Needed: an idle gear that stands directly above a servo's motor, where the housing gets in its way. Heights are from the housing's deck.
- Its fixed 1.2 mm steel pin rises from a hood on the deck. The hood is 6.3 mm across up to 3.1, then 3.4 across up to 4.7, where the gear rests. The case stops it at 10.8.
- Driven by an acetal pinion: 11 teeth, module 0.3, shift +0.55, height 1.3 to 4.0. Ratio 11:52. That pinion's own wheel lies just beneath, top at 1.3.
- Drives a PBT-GF30 wheel: 36 teeth, module 0.4, shift −0.3, height 8.2 to 10.6. Ratio 12:36.
- Both mates turn on one axis 9.6 mm away; between them is a 7.2 mm pinion, from 4.0 to 8.2.
- 20° pressure angle.
- 0.056 N m at stall, 620 rpm.
- Greased, up to 50 °C.
- 100,000 a year.

The driving teeth lie lower than the point where the pin starts, so the gear has to reach down round the hood. I make it a hat: a 52-tooth wheel as the brim, from 1.8 to 3.5, a hollow crown over the hood, and a 12-tooth pinion on top.

The hollow is 7.2 mm across, which leaves about 0.5 mm round the hood. The crown's wall is 1.1 mm, and it passes the neighbouring pinion with more than 1 mm to spare. A hub inside the crown carries the bore down to the resting face. That makes the bore 5.9 mm long on a 1.2 mm pin, so the wide brim doesn't tilt.

PA6-GF30 takes the 0.056 / 0.0024 = 23 N at the pinion and is unlike either mate. The brim clears the wheel beneath by 0.5 mm, and the gear floats 0.2.

The part in build123d (millimetres):

```python
"""Gear 2. A hat: the hollow crown covers the deck's hood, and a hub inside it carries the bore down toward the wheel.

The gear is built from z = 0 at the brim's underside, 1.8 above the deck.
deck_z, hood_top_z and the gears' own ..._z count from the underside of the servo's case.
"""

from math import acos, cos, pi, radians, sin, tan
from build123d import *

draft_angle = 0.5
edge_r = 0.4
lead_in = 0.3
meshes = [(0.3, (10, 53), (0.3, 0.23), (1.0, 0.95), 0.22, 1.0),
          (0.3, (11, 52), (0.55, 0.0), (0.9, 1.2), 0.22, 1.7),
          (0.4, (12, 36), (0.35, -0.3), (1.0, 1.0), 0.15, 2.4),
          (0.5, (12, 32), (0.2, -0.2), (1.0, 1.0), 0.1, 3.7)]
pressure_angle, tip_clearance, tooth_lead_in = 20, 0.3, 0.3  # shifts, addenda, backlash and tip clearance are in modules
PINION, WHEEL = 0, 1
modules, tooth_counts, shifts, addenda, backlashes, face_widths = zip(*meshes)
deck_z = 23.2
thrust_h = 0.3
thrust_d = 3.2
gear_gap = 0.5
gear1_z = deck_z + thrust_h
gear2_z, gear2_hollow_r, gear2_hollow_h, gear2_wall = gear1_z + face_widths[0] + gear_gap, 3.6, 4.1, 1.1
gear3_z = gear2_z + face_widths[1] + gear_gap
gears_top_z = gear3_z + face_widths[3] + gear_gap + face_widths[2]
short_pin_d = 1.2
pin_play = 0.03
hood_top_z = 27.9
LOW, CENTRE = (Align.CENTER, Align.CENTER, Align.MIN), (0, 0)


def level(z):
    return Plane.XY.offset(z)


def top_edges(builder):
    return builder.faces().filter_by(Plane.XY).sort_by(Axis.Z)[-1].outer_wire().edges()


def edges_at(builder, z):
    return builder.edges().filter_by(Plane.XY).filter_by_position(Axis.Z, z - 0.001, z + 0.001)


def circle_at(builder, z, d):
    return edges_at(builder, z).filter_by(GeomType.CIRCLE).filter_by(lambda edge: abs(2 * edge.radius - d) < 0.25)


def cone(at, z0, d0, z1, d1, mode=Mode.ADD):
    """A round feature about the upright through `at`, d0 across at height z0 and d1 at z1."""
    (low, d_low), (high, d_high) = sorted([(z0, d0), (z1, d1)])
    with Locations((*at, low)):
        if d_low == d_high:
            Cylinder(d_low / 2, high - low, align=LOW, mode=mode)
        else:
            Cone(d_low / 2, d_high / 2, high - low, align=LOW, mode=mode)


def boss(at, d, root_z, tip_z, angle=draft_angle, mode=Mode.ADD):
    """A drafted post, d across at its tip."""
    cone(at, tip_z, d, root_z, d + 2 * abs(tip_z - root_z) * tan(radians(angle)), mode)


def bore(at, d, mouth_z, floor_z, chamfer_by=0.0, angle=0.0):
    """A hole, d across at its floor, with a lead-in at its mouth."""
    boss(at, d, mouth_z, floor_z, angle, Mode.SUBTRACT)
    if chamfer_by:
        inward = chamfer_by if floor_z > mouth_z else -chamfer_by
        cone(at, mouth_z, d + 2 * chamfer_by, mouth_z + 2 * inward, d - 2 * chamfer_by, Mode.SUBTRACT)


def polar(r, angle):
    return r * cos(angle), r * sin(angle)


def gear_outline(mesh, member):
    """Involute teeth with rounded roots, the first on +x, of a mesh's PINION or WHEEL."""
    module, teeth, moved = modules[mesh], tooth_counts[mesh][member], shifts[mesh][member]
    addendum, dedendum = addenda[mesh][member], addenda[mesh][1 - member] + tip_clearance
    pressure, pitch_r = radians(pressure_angle), module * teeth / 2
    base, tip, root = pitch_r * cos(pressure), pitch_r + module * (addendum + moved), pitch_r - module * (dedendum - moved)
    foot = max(base, root + 0.2 * module)
    thickness = module * (pi / 2 + 2 * moved * tan(pressure) - backlashes[mesh] / 2)

    def half_angle(r):
        slope = acos(base / r)
        return thickness / (2 * pitch_r) + tan(pressure) - pressure - tan(slope) + slope

    flank, step = (foot, (foot + tip) / 2, tip), 2 * pi / teeth
    with BuildSketch() as outline:
        with BuildLine():
            for centre in (k * step for k in range(teeth)):
                rising = [polar(r, centre - half_angle(r)) for r in flank]
                falling = [polar(r, centre + half_angle(r)) for r in reversed(flank)]
                ThreePointArc(*rising)
                Line(rising[-1], falling[0])
                ThreePointArc(*falling)
                ThreePointArc(falling[-1], polar(root, centre + step / 2), polar(foot, centre + step - half_angle(foot)))
        make_face()
    return outline.sketch


def moulded_pinion(mesh, root_z, end_z):
    """A pinion on its wheel; the teeth are chamfered at the free end, where they slide into mesh."""
    end_d = modules[mesh] * (tooth_counts[mesh][PINION] + 2 * (addenda[mesh][PINION] + shifts[mesh][PINION])) - 2 * tooth_lead_in
    with BuildPart(mode=Mode.PRIVATE) as pinion:
        extrude(level(root_z) * gear_outline(mesh, PINION), end_z - root_z, dir=(0, 0, 1))
        cone(CENTRE, end_z, end_d, root_z, end_d + 2 * abs(end_z - root_z), Mode.INTERSECT)
    add(pinion.part)


hub_z, crown_h, height = hood_top_z - gear2_z, gear2_hollow_h + gear2_wall, gears_top_z - gear2_z
with BuildPart() as gear:
    extrude(gear_outline(1, WHEEL), face_widths[1])
    boss(CENTRE, 2 * (gear2_hollow_r + gear2_wall), face_widths[1], crown_h, 2 * draft_angle)
    fillet(top_edges(gear), gear2_wall)
    fillet(circle_at(gear, face_widths[1], 2 * (gear2_hollow_r + gear2_wall)), edge_r)
    moulded_pinion(2, crown_h, height)
    bore(CENTRE, 2 * gear2_hollow_r, 0, gear2_hollow_h, angle=2 * draft_angle)
    boss(CENTRE, thrust_d, gear2_hollow_h, hub_z, 2 * draft_angle)
    fillet(edges_at(gear, gear2_hollow_h), edge_r)
    bore(CENTRE, short_pin_d + pin_play, hub_z, height, lead_in)

result = gear.part
```
